Two folding propeller blades are carried by this clamp on the flat top of a motor. With the rotor axis and that top as datum, the motor offers four M4 threads at (±9, ±12) mm and a shaft head of 20 mm, 2.5 mm high. The blades pivot at (±36, 0) on bushes of 10 mm bore. Each root is 12 mm thick, 30 mm wide and rounded at 15 mm about its pivot; under it lie a disc spring, a shim and a washer, 2.3 mm in all, and over it a 1 mm washer. A cover with 10.1 mm recesses, 3 mm deep, closes the top with M5 screws. Each blade pulls outward with 2,850 N at 3,800 rpm, and must stop when folded 90° either way. 400 clamps a year, outdoors.

The posts take the blades' pull, so I mill them in one piece with the base, from a 7075 block; a screwed-in post would put a thread at the worst section.

Each post is 9.96 mm in diameter and stands on a pad 10.7 mm above the motor. The pull acts 2.3 + 6 = 8.3 mm above the pad. Without any help from the cover, the post's root carries 2,850 N x 8.3 mm = 23.7 N m, or about 240 MPa, roughly half the yield. The M5 thread is 13 mm deep and ends above that root. The posts rise to 29 mm, so they enter the cover's recesses by their full 3 mm.

Four 8 mm pins at (±17, ±16) meet the flat side of a folded root. At 21.5 mm they overlap its height by 8.5 mm. A 20 mm recess, 3 mm deep, centres the clamp on the shaft head without bottoming. The 7 mm base is relieved by 3 mm under its ends.

The part in build123d (millimetres):

```python
"""Blade clamp. Origin on the bell's top face."""

from build123d import *

CLEAR = {3: 3.4, 4: 4.5, 5: 5.5, 6: 6.6}
LEAD_IN = 0.5
CAP_Z = 63.5
CAP_H = 11.5
SHAFT_HEAD_D = 20
CLAMP_SCREWS = [(x, y) for x in (-9, 9) for y in (-12, 12)]
PIVOT_X = 36
CLAMP_T = 7
CLAMP_SEAT = 10.7
POST_D = 10
STOP_D = 8
STOP_Y = 16
CLAMP_RELIEF_X, CLAMP_RELIEF, CLAMP_RECESS, STOP_H, PIVOT_TAP = 30, 3, 3, 21.5, 13
ROOT_R = 15
ROOT_T = 12
WASHER_D = 22
WASHER_T = 1
POST_PLAY = 0.04
COVER_RECESS = 3
BLADE_SPRING_H = 0.8
BLADE_SHIM = (10.2, WASHER_D, 0.5)
CLAMP_Z = CAP_Z + CAP_H
SHIM_Z = CLAMP_Z + CLAMP_SEAT + BLADE_SPRING_H
BLADE_Z = SHIM_Z + BLADE_SHIM[2] + WASHER_T + ROOT_T / 2
COVER_Z = BLADE_Z + ROOT_T / 2 + WASHER_T
POST_H = COVER_Z + COVER_RECESS - CLAMP_Z
ON_FLOOR = (Align.CENTER, Align.CENTER, Align.MIN)
HANGING = (Align.CENTER, Align.CENTER, Align.MAX)


def stop_pins():
    return [(sx * (PIVOT_X - ROOT_R - STOP_D / 2), sy * STOP_Y) for sx in (1, -1) for sy in (1, -1)]


with BuildPart() as clamp:
    with BuildSketch() as base:
        SlotCenterToCenter(2 * PIVOT_X, WASHER_D + 3)
        RectangleRounded(2 * (PIVOT_X - ROOT_R) + 1, 2 * STOP_Y + STOP_D + 1, STOP_D / 2 + 0.5)
        fillet([v for v in base.vertices() if abs(v.X) < PIVOT_X - 1 and abs(v.Y) < STOP_Y - 1], 3.2)
    extrude(amount=CLAMP_T)
    with Locations((PIVOT_X, 0), (-PIVOT_X, 0)):
        Cylinder(WASHER_D / 2 + 1, CLAMP_SEAT, align=ON_FLOOR)
        Cylinder((POST_D - POST_PLAY) / 2, POST_H, align=ON_FLOOR)
        with Locations((0, 0, POST_H)):
            Cylinder(2.5, PIVOT_TAP, align=HANGING, mode=Mode.SUBTRACT)
    chamfer(clamp.edges().group_by(Axis.Z)[-1].sort_by(SortBy.RADIUS)[-2:], LEAD_IN)
    with Locations(*stop_pins()):
        Cylinder(STOP_D / 2, STOP_H, align=ON_FLOOR)
    with Locations(*[(s * (CLAMP_RELIEF_X + 15), 0) for s in (1, -1)]):
        Box(30, 40, CLAMP_RELIEF, align=ON_FLOOR, mode=Mode.SUBTRACT)
    Cylinder(SHAFT_HEAD_D / 2, CLAMP_RECESS, align=ON_FLOOR, mode=Mode.SUBTRACT)
    with Locations(*CLAMP_SCREWS):
        Cylinder(CLEAR[4] / 2, CLAMP_T, align=ON_FLOOR, mode=Mode.SUBTRACT)

result = clamp.part
```
